Between a robot's last joint and its tool sits a force sensor. This part is its body. Heights are from the end that faces the joint.

- Joint side: slides 8.8 mm over a spigot of 68.9 mm that has eight M3 radial threads, 4.3 mm up. A rubber band, 8.8 mm wide and 73.3 mm inside when slack, covers the screws.
- The sensing element is a disc, 63.9 mm across, whose rim rests at 34 mm and takes six M3 screws on a 55 mm circle. Inside 47 mm it must flex freely. The tool's flange, 63 mm across, starts at 44 mm and must not touch this part.
- An amplifier, 50 mm across and 5 mm thick, sits just below the element, with leads between them.
- An M8 panel connector, with a collar 11 mm across that seats on the outside, leaves sideways at 17 mm.
- A guard ring, bore 70.4 mm, slips over the tool end down to 26 mm.
- Torque up to 28 N m. One per robot, 50 a year.

Nearly every interface is round and on one axis, so the part is turned from hollow bar in 6061-T6, then drilled, spot-faced and tapped in a jig.

A web from 27 to 34 mm divides it. The sensing element's rim sits on top in a 64 mm bore and screws into the web. The web's own bore is 47 mm, which leaves the flexing middle free and lets the leads through. The amplifier is glued underneath, on the 1.5 mm of web that it overlaps. The tool's flange has about 1 mm of air all round, between the two chamfered edges.

At the joint end a 69 mm bore takes the spigot. Eight countersunk holes carry the torque, 28/0.0345/8 = 101 N each. The outside there is 74.4 mm, so the slack band is stretched by 1.5 % and grips, and a shoulder keeps it in place.

The middle is 76 mm outside, which gives 6 mm of wall. On the round, the connector's collar would bear along a line, with 0.4 mm of air at its sides, so it seats on a spot face, 12 mm across and 0.5 mm deep, which leaves 5.5 mm of wall for the M8 thread. Above 26 mm it steps down to 70 mm for the guard ring.

CAD program (build123d, mm):

```python
"""Sensor housing."""

import math
from types import SimpleNamespace as Sizes
from build123d import *

LEAD = 0.5
SINK = 0.2
WEE = Sizes(name="Small", spigot=69, rim=56, collar=74.4, band=77.4, depth=8.8, at=4.3, screw=3, length=8, count=8)
SENSOR_D, SENSOR_NECK, SENSOR_STEP, SENSOR_SEAT, SENSOR_END = 76, 70, 26, 34, 44
FLEXURE_D = 64
FLEXURE_BORE = 47
FLEXURE_PCD = 55
CONNECTOR_ANGLE, CONNECTOR_Z = 100, 17
SPOT_D, SPOT_DEPTH = 12, 0.5  # the flat under the connector's collar
PITCH = {2: 0.4, 2.5: 0.45, 3: 0.5, 4: 0.7, 5: 0.8, 6: 1, 8: 1.25, 10: 1.5, 16: 1.5, 22: 1, 24: 1}
CLEAR = {2: 2.4, 3: 3.4, 4: 4.5, 5: 5.5, 6: 6.6, 8: 9, 10: 10.5}
FLIP = Rot(180, 0, 0)
CUT = Mode.SUBTRACT


def sin(degrees):
    return math.sin(math.radians(degrees))


def tan(degrees):
    return math.tan(math.radians(degrees))


def outline(points, plane=Plane.XY, chamfers=False):
    """A face through points (u, v); a third number rounds that corner, or chamfers it."""
    edges, corners = [], []
    for k, point in enumerate(points):
        before, here, after = (Vector(*points[(k + i) % len(points)][:2]) for i in (-1, 0, 1))
        size = point[2] if len(point) > 2 else 0
        back, on = (before - here).normalized(), (after - here).normalized()
        half = back.get_angle(on) / 2
        leg = size if chamfers or not size else size / tan(half)
        corners.append((here + back * leg, here + on * leg))
        if size and chamfers:
            edges.append(Edge.make_line(*corners[-1]))
        elif size:
            edges.append(Edge.make_three_point_arc(corners[-1][0], here + (back + on).normalized() * (size / sin(half) - size), corners[-1][1]))
    edges += [Edge.make_line(a[1], b[0]) for a, b in zip(corners, corners[1:] + corners[:1]) if (a[1] - b[0]).length > 1e-6]
    face = Face(Wire(edges))
    return plane * (face if face.normal_at().Z > 0 else -face)


def half_section(points):
    """The half section (radius, z, chamfer) of a round piece."""
    return outline(points, Plane.XZ, chamfers=True)


def circle_of(count, pcd, z, start=0, down=False):
    """Places on a pitch circle; each looks up, or down."""
    return [Rot(0, 0, start + k * 360 / count) * Pos(pcd / 2, 0, z) * (FLIP if down else Pos()) for k in range(count)]


def radial(coupling, d, z):
    """The places of a coupling's screws on the diameter d."""
    return [Rot(0, 0, (k + 0.5) * 360 / coupling.count) * Pos(d / 2, 0, z) * Rot(0, 90, 0) for k in range(coupling.count)]


def sink(places, points):
    tool = Solid.revolve(half_section([(0, points[0][1]), *points, (0, points[-1][1])]), 360, Axis.Z)
    add([place * tool for place in places], mode=CUT)


def tap(places, d, depth, blind=False, above=0):
    """Tapped holes at the major diameter; a blind one is drilled three pitches deeper."""
    core = (d - PITCH[d]) / 2
    sink(places, [(d / 2, above), (d / 2, -depth), *([(core, -depth), (core, -depth - 3 * PITCH[d])] if blind else [])])


def countersink(places, d, depth):
    """For ISO 10642, whose head is 2.24 d across."""
    head = 1.12 * d + SINK
    sink(places, [(head + 0.1, 0.1), (CLEAR[d] / 2, CLEAR[d] / 2 - head), (CLEAR[d] / 2, -depth)])


def collar_profile(c):
    """The end of a collar, from its bore's shoulder round to the band's shoulder; the end lies at z = 0, the rest above."""
    return [(c.spigot / 2, c.depth), (c.spigot / 2, 0, LEAD), (c.collar / 2, 0), (c.collar / 2, c.depth)]


CONNECTOR = Rot(0, 0, CONNECTOR_ANGLE) * Pos(SENSOR_D / 2, 0, CONNECTOR_Z) * Rot(0, 90, 0)

with BuildPart() as part:
    revolve(half_section([*collar_profile(WEE), (SENSOR_D / 2, WEE.depth), (SENSOR_D / 2, SENSOR_STEP), (SENSOR_NECK / 2, SENSOR_STEP), (SENSOR_NECK / 2, SENSOR_END, LEAD),
                          (FLEXURE_D / 2, SENSOR_END, LEAD), (FLEXURE_D / 2, SENSOR_SEAT), (FLEXURE_BORE / 2, SENSOR_SEAT), (FLEXURE_BORE / 2, SENSOR_STEP + 1),
                          (FLEXURE_D / 2, SENSOR_STEP + 1), (FLEXURE_D / 2, WEE.depth)]), Axis.Z)
    tap(circle_of(6, FLEXURE_PCD, SENSOR_SEAT, 30), 3, SENSOR_SEAT - SENSOR_STEP)
    sink([CONNECTOR], [(SPOT_D / 2, 0.1), (SPOT_D / 2, -SPOT_DEPTH)])
    tap([CONNECTOR], 8, 8)
    countersink(radial(WEE, WEE.collar, WEE.at), WEE.screw, 4)

result = part.part
```
